- The foot of a sprung probe that slides over glass, drops where the pane ends, and must climb back when the robot reverses.
- Datum: the lower end of its steel stem, which is 2.5 mm across; z up, probe fully out.
- The glass plane is then at z = 0.8. The foot must reach 2 mm beyond it.
- Spring: 6 outside, 5.3 inside, lower end at z = 1.5, pushing 0.7 N.
- A sleeve above: nose 5 mm across, ending at z = 6.7; flange 10.8 across at z = 8.5. The foot must stop on the flange after rising 4.
- It rises inside a roller with a 13 mm recess.
- Glass must not be scratched. Wet, 5 to 40 °C.
- Four per robot: 200,000 a year.

Climbing back over a sharp glass edge decides the shape. A plain ball or cylinder could catch its side on the edge, so the dome's flank is a ramp of 28 degrees. It starts from a nose of 6 mm radius at z = -1.2, 2 mm past the glass. It stays straight to just above the glass plane, so the edge meets the ramp and lifts the foot.

PA6 is tough, wears slowly and is softer than glass. The dome is moulded in a polished cavity, with the parting line at the widest point, away from the glass.

The foot is 12.4 mm across, which leaves 0.3 mm inside the roller. It is hollow, with a wall of about 1.3 mm, and its rim ends at z = 4.5, exactly 4 mm below the flange. A central hub grips the stem over 2.5 mm in a 2.42 mm bore and centres the spring.

The part in FreeCAD (millimetres):

```python
"""Probe tip. The stem's lower end, the brief's z = 0, lies at z = 0.7 here."""

import math
import FreeCAD as App
import Part
from FreeCAD import Vector

GRIP = 0.08
TIP_D = 12.4
TIP_Z = -0.5
TIP_TOP = 5.2
TIP_NOSE, TIP_RAMP = 6, 28  # the dome's flank is a ramp that rides back over the edge of a pane
TIP_EDGE = 1.2
STEM_D = 2.5
STEM_Z = TIP_Z + 1.2
STEM_SEAT = 2.5
SLEEVE_NOSE = 5
SPRING_FLOOR = 2.2


def turned(edges):
    """Feature: a closed profile on the XZ plane revolved about z."""
    return Part.Face(Part.Wire(edges)).revolve(Vector(0, 0, 0), Vector(0, 0, 1), 360)


r, ramp, hub = TIP_D / 2, math.radians(TIP_RAMP), STEM_Z + STEM_SEAT
apex = TIP_Z - TIP_NOSE * (1 / math.cos(ramp) - 1)
shoulder = apex + r * math.tan(ramp)

# The nose is an arc about the axis that runs tangent into the ramp
start, middle, end = [
    Vector(TIP_NOSE * math.sin(a), 0, TIP_Z + TIP_NOSE * (1 - math.cos(a))) for a in (0, ramp / 2, ramp)
]
nose = Part.Arc(start, middle, end).toShape()

# The shoulder's corner is rounded between the ramp and the side
corner = Vector(r, 0, shoulder)
top = Vector(r - 0.05, 0, TIP_TOP)
down = (end - corner).normalize()
up = (top - corner).normalize()
inward = (down + up).normalize()
half = down.getAngle(up) / 2
low = corner + down * (TIP_EDGE / math.tan(half))
mid = corner + inward * (TIP_EDGE / math.sin(half) - TIP_EDGE)
high = corner + up * (TIP_EDGE / math.tan(half))

flank = Part.LineSegment(end, low).toShape()
rounding = Part.Arc(low, mid, high).toShape()
side = Part.makePolygon([high, top, Vector(0, 0, TIP_TOP), start])
tip = turned([nose, flank, rounding] + side.Edges)

pocket = Part.makePolygon([
    Vector(0, 0, TIP_TOP),
    Vector(0, 0, hub),
    Vector(SLEEVE_NOSE / 2 - 0.1, 0, hub),
    Vector(SLEEVE_NOSE / 2, 0, SPRING_FLOOR),
    Vector(3.5, 0, SPRING_FLOOR),
    Vector(r - 1.4, 0, shoulder + 0.7),
    Vector(r - 1.3, 0, TIP_TOP),
    Vector(0, 0, TIP_TOP),
])
tip = tip.cut(turned(pocket.Edges))
tip = tip.cut(Part.makeCylinder((STEM_D - GRIP) / 2, hub - STEM_Z, Vector(0, 0, STEM_Z)))

result = tip.removeSplitter()
Part.show(result)
```
